The pointer of a gauge shivers beside a compressor. We want one small piece that is both the spindle's upper bearing and a holder for silicone oil of 300 Pa s, giving about 0.0001 N m s of rotary drag.

Heights are from the underside of the movement's upper plate, which is 1.5 mm thick with a 4.5 mm reamed hole. The steel spindle has a 2.46 mm journal from -1.0 to 7.2. Below that is a 2.9 mm shoulder, which needs 0.2 mm of end play. The dial's underside is at 6.7. The piece is pressed in from below, before the spindle goes in, and must not creep upwards. Make 10,000 a year.

One turned brass bush does both jobs. Its lower 0.4 mm is bored 2.5 mm and guides the 2.46 mm journal. Above that the bore widens to 3.2 mm for 2.9 mm, leaving a 0.37 mm gap in which thick oil clings.

At the gap's mean radius, the drag in the well is 2π x 300 x 0.001415³ x 0.0029 / 0.00037 = 0.00004 N m s. But the oil also creeps down into the bearing's 0.02 mm gap, which adds 2π x 300 x 0.00124³ x 0.0004 / 0.00002 = 0.00007 N m s. Together they give 0.00011 N m s, about what is asked. This is why the bearing is so short: at 1.5 mm it would add 0.00027 N m s, nearly three times the whole drag that is asked. The pointer loads it lightly, so 0.4 mm is enough. The well's gap holds about 9.5 mm³ of oil.

A 6 mm flange, 0.8 mm thick, stops the bush against the plate's underside. Its lower face is at -0.8, which gives the shoulder its 0.2 mm of end play. The seat is 4.52 mm for a light press fit. Above it a short cone drops to 4.3 mm, so the bush enters the hole freely. The top is at 2.5, 4.2 mm under the dial; a taller well would only add drag. Free-cutting C360 brass suits the small bores.

CAD program (build123d, mm):

```python
"""Damper bush. The spindle's upper bearing, and over it the well for the silicone oil. Its flange lies under the upper plate."""

from build123d import *

UP = (Align.CENTER, Align.CENTER, Align.MIN)
TIGHT = 0.02
LEAD_IN = 0.6
PLATE_T = 1.5
JOURNAL_D = 2.5
DAMPER_FLANGE_D, DAMPER_FLANGE_H, DAMPER_SEAT_D, DAMPER_D, DAMPER_H = 6, 0.8, 4.5, 4.3, 2.5
WELL_D, WELL_L = 3.2, 2.9  # leaves a bearing of only 0.4 under the well, since the oil creeps into it and drags


def steps(z, *sizes):
    """Stacks cylinders (diameter, length) and cones (diameter, length, upper diameter) on the axis, upward from z."""
    for d, length, *upper in sizes:
        with Locations((0, 0, z)):
            if upper:
                Cone(d / 2, upper[0] / 2, length, align=UP)
            else:
                Cylinder(d / 2, length, align=UP)
        z += length


def bore(d, z0, z1):
    with Locations((0, 0, z0)):
        Cylinder(d / 2, z1 - z0, align=UP, mode=Mode.SUBTRACT)


with BuildPart() as bush:
    steps(-DAMPER_FLANGE_H, (DAMPER_FLANGE_D, DAMPER_FLANGE_H), (DAMPER_SEAT_D + TIGHT, PLATE_T),
          (DAMPER_SEAT_D + TIGHT, LEAD_IN, DAMPER_D), (DAMPER_D, DAMPER_H - PLATE_T - LEAD_IN))
    Hole(JOURNAL_D / 2)
    bore(WELL_D, DAMPER_H - WELL_L, DAMPER_H)

result = bush.part
```
